The plate that carries a wire feeder's rolls is at welding voltage, about 100 V. It stands on a steel tray that people can touch, and this part keeps the two apart.

x runs along the wire from the plate's outlet end; y runs across, from the wire.
- The plate's underside covers x = 0 to 162 and y = -24 to 14 mm.
- The tray covers x = -10 to 162 and y = -23 to 46 mm.
- From about x = 25 to 130 the feeder's laminate back hangs down behind this joint, 1 mm from the tray's back edge.
- Two M6 screws come up through the tray at (9, -8) and (153, -8) into the plate, so they are live. In the tray they run in insulating bushes, 8 mm outside, which end just under the tray's top.
- The joint must stay tight while the arm shakes the feeder.
- Grinding dust and metal flakes from the wire fall here.
- 400 are needed each year.

The screws squeeze this layer for the feeder's whole life, so it has to be hard as well as insulating. Phenolic laminate, 2 mm thick, keeps its thickness under the clamp, and a router cuts it from sheet with a standard cutter. A laser would char the edges, and char conducts.

It covers x = 0 to 162 and y = -23 to 16. In front, where the tray runs on and dust collects, it stands 2 mm out past the live plate. A flake there has to bridge 2 mm of ledge and 2 mm of height. At the back it is flush with the tray's edge. There and at the ends the path is only the 2 mm thickness, so those edges must be wiped at service. No cloth reaches into the 1 mm slot before the feeder's back, so that must be blown out with dry air.

The holes are 6.6 mm. They clear the M6 screws but are smaller than the 8 mm bushes, so laminate lies over each bush's end and keeps dust out. Over the bush the screw still faces 0.2 mm of the tray's hole, across at least 0.9 mm of air, which 100 V can't jump.

CAD program (CadQuery, mm):

```python
"""Feed plate strip."""

import cadquery as cq

CLEAR = {2.5: 2.9, 3: 3.4, 4: 4.5, 5: 5.5, 6: 6.6, 8: 9, 10: 11, 12: 13.5, 16: 18}
FEED_LENGTH = 162
FEED_FRONT = 14
STRIP_THICK = 2
FEED_FEET = [(9, -8), (153, -8)]
TRAY_SIDES = (-23, 46)

result = (
    cq.Workplane("XY", origin=(0, TRAY_SIDES[0], 0))
    .box(FEED_LENGTH, FEED_FRONT + 2 - TRAY_SIDES[0], STRIP_THICK, centered=False)
    .edges("|Z")
    .fillet(1)
    .cut(cq.Workplane("XY").pushPoints(FEED_FEET).circle(CLEAR[6] / 2).extrude(STRIP_THICK))
)
```
